All the electrical gear in a control drawer should stand on one plate, which drops in from above before the gear is fitted to it. Measure back from the drawer's front and sideways from its centre line.

The drawer is 446 x 296 inside, but its top opening is only 420 wide. Four M4 standoffs, 10 high, stand at ±200, 70 and 270 back. The plate carries two 280 mm top-hat rails (M4, 250 apart) with modules up to 70 deep on the front one and 84 on the rear one, a radio receiver of 84 x 70 (M4, 100 apart), and a circuit board of 140 x 64 on four clinched M3 standoffs, 130 x 54 apart, which need 4.2 mm holes.

Total load is a few kilograms. Nuts under the plate can't be reached. 20 a year.

Since nobody can reach a nut underneath, the plate itself takes the threads. At 4 mm thick it gives an M4 screw more than five turns, and it stays flat under the gear. I use S235, laser-cut and zinc-plated rather than painted, so the threads stay clean.

It is 420 x 220 mm, as wide as the opening, and is tipped in by a few degrees; inside there is 13 mm to spare each side.

The rails lie at 160 and 240 mm back. The rear one is shifted 65 mm to the left, which frees the right rear corner for the receiver. The board sits at the front left, 92 mm back, just ahead of the modules on the first rail. Six holes are tapped M4, four of 4.5 mm take the drawer's standoff screws, and four of 4.2 mm take the board's standoffs.

The part in build123d (millimetres):

```python
"""Mounting plate."""

from build123d import *

WALL_H = 340
MOUNT_W = 420
MOUNT_L = 220
MOUNT_Y = 170
MOUNT_T = 4
DINS_AT = [(5, 160), (-65, 240)]
DIN_HOLE = 125
BOARD_AT = (-110, 92)
BOARD_L = 140
BOARD_W = 64
RECEIVER_AT = (135, 238)
CLEAR = {3: 3.4, 4: 4.5, 5: 5.5, 6: 6.6, 8: 9, 10: 11, 12: 13.5, 16: 17.5, 20: 22}
STANDOFF_D = {3: 4.2, 4: 7.1}


def four(x, y):
    return [(-x, -y), (x, -y), (-x, y), (x, y)]


def shifted(points, x=0, y=0):
    return [(u + x, v + y) for u, v in points]


MOUNT_HOLES, BOARD_HOLES, RECEIVER_HOLES = shifted(four(200, 100), 0, MOUNT_Y), four(BOARD_L / 2 - 5, BOARD_W / 2 - 5), [(-50, 0), (50, 0)]
MOUNT_TAPS = [(x + s, y) for x, y in DINS_AT for s in (-DIN_HOLE, DIN_HOLE)] + shifted(RECEIVER_HOLES, *RECEIVER_AT)


def holes(points, d):
    with Locations(*points):
        Hole(d / 2, depth=WALL_H)


with BuildPart() as plate:
    with BuildSketch():
        with Locations((0, MOUNT_Y)):
            RectangleRounded(MOUNT_W, MOUNT_L, 5)
    extrude(amount=MOUNT_T)
    holes(MOUNT_HOLES, CLEAR[4])
    holes(MOUNT_TAPS, 4)
    holes(shifted(BOARD_HOLES, *BOARD_AT), STANDOFF_D[3])

result = plate.part
```
